When a soil testing rig crosses rough ground, people steady it from either side by the top of its mast. They need something to hold, and straps can be hooked there in the van.

- Mast: upright 90 mm square steel tube with a 4 mm wall. The piece crosses it 16 mm below the top edge, through holes drilled to suit, and must leave some metal above them.
- Fixing available: an M6 screw from above, through the mast's cap.
- Grip: at least 120 mm clear on each side for a gloved hand.
- Room: no more than 250 mm to either side of the mast's axis.
- Lifting head: it slides on the mast. Its carriage reaches 29 mm out from the mast's sides and rises to 47 mm below the top edge, or 37 mm if it runs on to its buffer.
- Load: a push or pull of 350 N at the very end.
- Rain. 60 a year.

One round bar right through the mast gives both handholds and needs no welding. I take 22 mm S235 bar: it suits a gloved hand, and its hole still leaves almost 5 mm of tube above it.

At 432 mm long it stands 171 mm out of each side, more than the 120 mm asked, and stays within the 250 mm. The worst load at the end bends it by 350 x 0.171 = 60 N m at the mast's wall. A 22 mm bar has 1,045 mm³, so that is 57 MPa.

At the mast's present length the bar is a finger trap next to it. Its underside lies 27 mm below the top edge, so the head's carriage comes up to 20 mm from it, or 10 mm on the buffer, where fingers need at least 25 mm. I therefore ask the mast's designer for a mast 20 mm longer, with the holes still 16 mm below its top edge: that leaves 40 mm, and 30 mm even on the buffer. The bar itself stays the same, and goes only into the longer mast. Hands still stay off the bar while the head moves. Beyond the carriage 142 mm of grip is left on each side, still more than 120 mm.

The bar is cut and faced on the lathe, with a 2 mm chamfer at each end so that it enters the holes and doesn't cut hands or straps. It has no flat or cross hole: the screw from the cap presses on its round side, and the bar can go in either way round.

CAD program (CadQuery, mm):

```python
"""Crossbar, drawn along Z about its middle. On the rig it lies level, with its middle on the mast's axis, 16 mm below the top edge."""

import cadquery as cq

result = (
    cq.Workplane("XY")
    .circle(22 / 2)
    .extrude(216, both=True)
    .faces("<Z or >Z")
    .edges()
    .chamfer(2)
)
```
